- Rear half of the cover round a running robot's right upper arm and shoulder.
- Datum: the point where the shoulder's two axes cross; the arm hangs straight down.
- It is carried by a metal sleeve, 60 mm across, on the arm's axis. The sleeve has M2.5 threads in its rear, 75 and 118 mm below the datum.
- A drive at the shoulder reaches 24 mm behind the datum, and its cable loops out to 47 mm.
- From the body side comes a fixed stem of 42 mm diameter. The arm swings about it from 10 degrees inward to 120 outward, and the cover must not touch it.
- The front half meets this one on the plane through the datum. A separate cap covers the outer side, 28 mm to each side of that plane, from 45 mm below the datum to about 25 above. Over the same width the top stays open for the stem.
- Below, 143 mm down, a cuff of 71 mm diameter turns.
- Only light knocks; splashes. 50 a year.

The shell has to pass round a drive and its cable, then narrow to the cuff, with a long slot for the stem. It is sintered in PA12 and painted, as one skin of 2.4 mm.

The back stands 52 mm behind the shoulder axes. Inside the wall this leaves 2 to 3 mm beyond the cable's loop. From there the form tapers to 72 mm across at the open lower end.

The stem's slot follows the whole swing with 2 mm of room at either end. Fore and aft it is cut to 28 mm, which leaves 7 mm beside the stem.

Two 10 mm bosses reach in to the metal sleeve. Each takes an M2.5 cap screw whose head sits 2.5 mm above the sleeve, so the screw clamps a short piece of plastic. A half hole at the seam lets a key reach the cap's screw. A shallow ring groove surrounds the roll axis on the back.

The part in build123d (millimetres):

```python
"""Right upper arm rear."""

import math
from bisect import bisect
from dataclasses import dataclass, replace
from functools import cache
from itertools import accumulate
from build123d import *

RANGE = {
    "waist": (-60, 60), "hip pitch": (-100, 40), "hip roll": (-20, 45), "thigh yaw": (-45, 45), "knee": (0, 123),
    "ankle pitch": (-40, 40), "ankle roll": (-20, 20), "upper crank": (-60, 60), "lower crank": (-60, 60),  # pitch and roll share the cranks' stroke
    "shoulder pitch": (-150, 150), "shoulder roll": (-10, 120), "arm yaw": (-90, 90), "elbow": (-120, 0)}
SEAM = 0.3
SKIN = 2.4
PITCH = {2: 0.4, 2.5: 0.45, 3: 0.5, 4: 0.7, 5: 0.8, 6: 1, 8: 1.25}
CLEARANCE = {2: 2.4, 2.5: 2.9, 2.9: 3.4, 3: 3.4, 4: 4.5, 5: 5.5, 6: 6.6, 8: 9}
CAP, SUNK, BUTTON, GRUB, TAPPING = "ISO4762", "ISO10642", "ISO7380", "ISO4026", "TAPPING"
CAP_HEAD = {2: 3.8, 2.5: 4.5, 3: 5.5, 4: 7, 5: 8.5, 6: 10, 8: 13}
X = Vector(1, 0, 0)
Y = Vector(0, 1, 0)
CUT = Mode.SUBTRACT


def side(x):
    """The plane across X: sketches are in (y, z) and extrude toward +X."""
    return Plane.YZ.offset(x)


def front(y):
    """The plane across Y: sketches are in (x, z) and extrude toward -Y."""
    return Plane.XZ.offset(-y)


def aim(origin, z, y=None):
    """The place at origin whose z axis, and y axis if given, point these ways."""
    return (Plane(origin, z_dir=z) if y is None else Plane(origin, x_dir=Vector(y).cross(Vector(z)), z_dir=z)).location


def polar(radius, degrees):
    return radius * math.cos(math.radians(degrees)), radius * math.sin(math.radians(degrees))


def outline(*corners):
    """A face through corners (u, v) or (u, v, radius)."""
    points, stops = [Vector(c[0], c[1]) for c in corners], []
    for k, (here, corner) in enumerate(zip(points, corners)):
        back, on = (points[k - 1] - here).normalized(), (points[(k + 1) % len(points)] - here).normalized()
        radius, half = corner[2] if len(corner) > 2 else 0, math.radians(back.get_angle(on)) / 2
        reach = radius / math.tan(half)
        stops.append((here + back * reach, here + (back + on).normalized() * (radius / math.sin(half) - radius), here + on * reach) if radius else (here,))
    edges = []
    for stop, following in zip(stops, stops[1:] + stops[:1]):
        if len(stop) == 3:
            edges.append(Edge.make_three_point_arc(*stop))
        if (stop[-1] - following[0]).length > 1e-6:
            edges.append(Edge.make_line(stop[-1], following[0]))
    face = Face(Wire(edges))
    return face if face.normal_at().Z > 0 else -face


def oblong(u0, u1, v0, v1, radius=0):
    return outline((u0, v0, radius), (u1, v0, radius), (u1, v1, radius), (u0, v1, radius))


def pad(plane, face, amount, mode=Mode.ADD):
    """Extrudes one outline in the part being built."""
    with BuildSketch(plane) as sketch:
        add(face)
    extrude(sketch.sketch, amount, dir=plane.z_dir, mode=mode)


def spun(profile):
    """The solid of a closed profile of (diameter, z) about Z."""
    return Solid.revolve(Face(Wire.make_polygon([(d / 2, 0, z) for d, z in profile])), 360, Axis.Z)


def sleeve(bore, outside, z0, z1):
    return [(bore, z0), (outside, z0), (outside, z1), (bore, z1)]


@dataclass(frozen=True)
class Screws:
    """Like screws. Each seat is the place of a head, z pointing out; grip is the way from there to the tapped piece."""
    kind: str
    d: float
    length: float
    grip: float
    seats: tuple

    @property
    def head(self):
        return {CAP: CAP_HEAD.get(self.d), SUNK: 2.24 * self.d, BUTTON: 1.9 * self.d, TAPPING: 5.5, GRUB: self.d}[self.kind]

    @property
    def size(self):
        return f"{'' if self.kind == TAPPING else 'M'}{self.d:g}x{self.length:g}"

    def at(self, *places):
        return replace(self, seats=tuple(place * seat for place in places for seat in self.seats))

    def opposite(self):
        """The same screws on the robot's other side."""
        flip = lambda v: (-v.X, v.Y, v.Z)
        return replace(self, seats=tuple(aim(flip(seat.position), flip(Plane(seat).z_dir)) for seat in self.seats))

    def cut(self, profile):
        add([spun(profile).moved(seat) for seat in self.seats], mode=CUT)

    def clear(self, well=0, wider=0):
        """Clearance holes with their countersinks, and counterbores that rise by well. wider: more room, in large printed pieces."""
        hole, bore = CLEARANCE[self.d] + wider, math.ceil(self.head * 2 + 0.9) / 2 + wider
        mouth = [(hole, (hole - self.head) / 2), (self.head, 0)] if self.kind == SUNK else [(hole, 0)]
        self.cut([(0, -self.grip - 0.01), (hole, -self.grip - 0.01), *mouth, *([(bore, 0), (bore, well)] if well else []), (0, well)])

    def tap(self, through=0):
        """Tapped holes: through that thickness, or blind with room for the tap's lead. Tapping screws get a pilot hole."""
        if self.kind == TAPPING:
            return self.cut(sleeve(0, 0.8 * self.d, -self.length - 1, 0.01 - self.grip))
        if through:
            return self.cut(sleeve(0, self.d, -self.grip - through, 0.01 - self.grip))
        pitch = PITCH[self.d]
        thread, core = -self.length - 1.5 * pitch, self.d - pitch
        self.cut([(0, thread - 2 * pitch), (core, thread - 2 * pitch), (core, thread), (self.d, thread), (self.d, 0.01 - self.grip), (0, 0.01 - self.grip)])

    def posts(self, diameter, rise):
        """Solids for the bosses of a cover: from the tapped piece up past the heads."""
        return [spun(sleeve(0, diameter, -self.grip, rise)).moved(seat) for seat in self.seats]


def screws(kind, d, length, grip, way, points):
    return Screws(kind, d, length, grip, tuple(aim(point, way) for point in points))


ABOUT_TURN = Rot(0, 0, 180)


def section(z, x0, x1, y0, y1, n):
    """The closed outline at height z. n: 2 an ellipse, 3 full, 6 nearly square."""
    power = lambda v: math.copysign(abs(v) ** (2 / n), v)
    turns = [math.radians(37 + k / 2) for k in range(721)]
    fine = [Vector((x0 + x1 + (x1 - x0) * power(math.cos(t))) / 2, (y0 + y1 + (y1 - y0) * power(math.sin(t))) / 2, z) for t in turns]
    run = [0, *accumulate((b - a).length for a, b in zip(fine, fine[1:]))]
    spots = [(bisect(run, s := run[-1] * k / 24) - 1, s) for k in range(24)]
    points = [fine[i] + (fine[i + 1] - fine[i]) * ((s - run[i]) / (run[i + 1] - run[i])) for i, s in spots]
    return Wire([Edge.make_spline(points, periodic=True, parameters=list(range(25)))])


def even(rows, count=18):
    """Rows at even steps, on curves that pass through the given ones and never overshoot them."""
    steps = [math.hypot(b[0] - a[0], max(abs(v - u) for u, v in zip(a[1:5], b[1:5]))) for a, b in zip(rows, rows[1:])]
    rates = [[(v - u) / h for u, v in zip(a, b)] for a, b, h in zip(rows, rows[1:], steps)]
    slopes = [rates[0], *([2 * p * q / (p + q) if p * q > 0 else 0 for p, q in zip(a, b)] for a, b in zip(rates, rates[1:])), rates[-1]]
    for i in range(count):
        s, k = i * sum(steps) / (count - 1), 0
        while k < len(steps) - 1 and s > steps[k]:
            s, k = s - steps[k], k + 1
        t, h = s / steps[k], steps[k]
        yield [(1 + 2 * t) * (1 - t) ** 2 * a + t * (1 - t) ** 2 * h * p + t * t * (3 - 2 * t) * b + t * t * (t - 1) * h * q
               for a, b, p, q in zip(rows[k], rows[k + 1], slopes[k], slopes[k + 1])]


@cache
def skin(rows, wall=0.0, closed_top=False):
    """A smooth solid through rising rows (z, x0, x1, y0, y1, n); with wall, the room inside it, which runs past its open ends."""
    if wall:
        near = [(rows[max(k - 1, 0)], rows[min(k + 1, len(rows) - 1)]) for k in range(len(rows))]
        rows = [[r[0], *(r[i] + wall * math.hypot(1, (b[i] - a[i]) / (b[0] - a[0])) * (1 if i % 2 else -1) for i in range(1, 5)), r[5]] for r, (a, b) in zip(rows, near)]
        rows[0][0] -= 0.2
        rows[-1][0] += -wall if closed_top else 0.2
    return Solid.make_loft([section(*row) for row in even(rows)])


def add_posts(group, rows, diameter=10, rise=60):
    """Screw bosses that end inside the wall of a skin."""
    for post in group.posts(diameter, rise):
        add(post & skin(rows, SKIN / 2))


STEM_D = 42
ARM_RING_Z = -48
SLEEVE_TOP = -58
SLEEVE_D = 60
ARM_SHELL_SCREWS = screws(CAP, 2.5, 5, 2.5, -Y, [(0, -SLEEVE_D / 2 - 2.5, z) for z in (-75, -118)])
SHOULDER_CAP_SCREW = screws(BUTTON, 3, 8, 3, X, [(SLEEVE_D / 2 + 3, 0, (ARM_RING_Z + SLEEVE_TOP) / 2)])
UPPER_ARM_ROWS = ((-142, -36, 36, -36, 36, 2.1), (-100, -40, 40, -42, 42, 2.3), (-48, -45, 45, -47, 48, 2.8), (0, -47, 47, -49, 52, 3), (18, -44, 44, -46, 49, 3),
                  (33, -35, 35, -40, 41, 3), (43, -21, 21, -30, 30, 3), (47, -10, 10, -20, 20, 3))
CAP_HALF = 28
CAP_UNDER = -45
ARM_SEAM_X = -12


@cache
def upper_arm_wall():
    """The upper arm's skin, hollow, with the slot in which the bracket's stem swings."""
    low, high = RANGE["shoulder roll"]
    reach = STEM_D / 2 + 2
    edge = lambda angle, way: [tuple(Vector(*polar(r, angle)) + Vector(*polar(reach, angle + way * 90)))[:2] for r in (0, 90)]
    with BuildPart() as wall:
        add(skin(UPPER_ARM_ROWS))
        add(skin(UPPER_ARM_ROWS, SKIN, True), mode=CUT)
        pad(front(CAP_HALF), outline(*edge(180 - low, 1), (-60, 90), *edge(180 - high, -1)[::-1]), 2 * CAP_HALF, CUT)
    return wall.part


def make_upper_arm_shell(way):
    """The left arm's front half (way -1) or rear half (way 1)."""
    group = ARM_SHELL_SCREWS if way < 0 else ARM_SHELL_SCREWS.at(ABOUT_TURN)
    crown = UPPER_ARM_ROWS[3][3 if way < 0 else 4]
    with BuildPart() as shell:
        add(upper_arm_wall())
        pad(side(0), oblong(-CAP_HALF, CAP_HALF, CAP_UNDER, 70, 5), 60, CUT)
        split(bisect_by=front(way * SEAM / 2), keep=Keep.TOP if way < 0 else Keep.BOTTOM)
        add(spun(sleeve(22, 25, -8, 3)).moved(aim((0, crown, -2), Y * way)) - skin(UPPER_ARM_ROWS, 0.8, True), mode=CUT)  # ring round the roll axis
        if way < 0:  # seam down the front
            add(Solid.extrude(front(-10) * oblong(ARM_SEAM_X, ARM_SEAM_X + 1.2, -150, -16), -Y * 50) - skin(UPPER_ARM_ROWS, 0.8, True), mode=CUT)
        add_posts(group, UPPER_ARM_ROWS, rise=20)
        group.clear(well=20)
        SHOULDER_CAP_SCREW.cut(sleeve(0, 7, 0, 20))
    return shell.part


def make_left_upper_arm_rear():
    return make_upper_arm_shell(1)


part = make_left_upper_arm_rear()

with BuildPart() as other:
    mirror(part, about=Plane.YZ)

result = other.part
```
